Inside the box beam of a trailer stand, two equal upright plates lead the load from the beam's sides into the post below. Design that plate.

- Load: 196 kN on each, in compression.
- Each is centred over a side wall of the post. That wall is 5 mm thick and 120 mm long, and runs across the beam.
- The beam is 128 mm wide inside.
- The plate stands between flat faces 74 mm apart, each 116 mm wide across the beam.
- It is put in from below, before the beam is closed, and must go in without force.
- Steel in the beam yields at 355 MPa.
- 1200 a year, two per stand.

Compression sets the thickness. The plate bears on the 116 mm width of the faces. At 8 mm, the mean stress there is 196 000 / (116 x 8) = 211 MPa; 4 mm would give 422 MPa, above yield. The 8 mm also covers the 5 mm post wall with 1.5 mm to spare on each side, so a small error in the welding fixture still leaves metal over metal.

The plate is 74 mm high, to bear on both faces. It is 127 mm wide, which leaves 1 mm in all for slipping it between the beam's sides before it is welded to them. The corners have a 3 mm radius.

It is a plain laser-cut blank of S355, like the beam, with no holes and no bends.

The model, in OpenSCAD:

```openscad
// Diaphragm.

$fn = 96;

window_r = 3;
beam_w = 140;
beam_t = 6;
beam_h = 90;
flange_t = 5;
// diaphragms lead the load from the beam's sides into the post's side walls
baffle_t = 8;
baffle_play = 1;

module diaphragm() {
    width = beam_w - 2 * beam_t - baffle_play;
    height = beam_h - beam_t - 2 * flange_t;

    linear_extrude(baffle_t)
        offset(r = window_r)
            offset(delta = -window_r)
                translate([-width / 2, 0])
                    square([width, height]);
}

diaphragm();
```
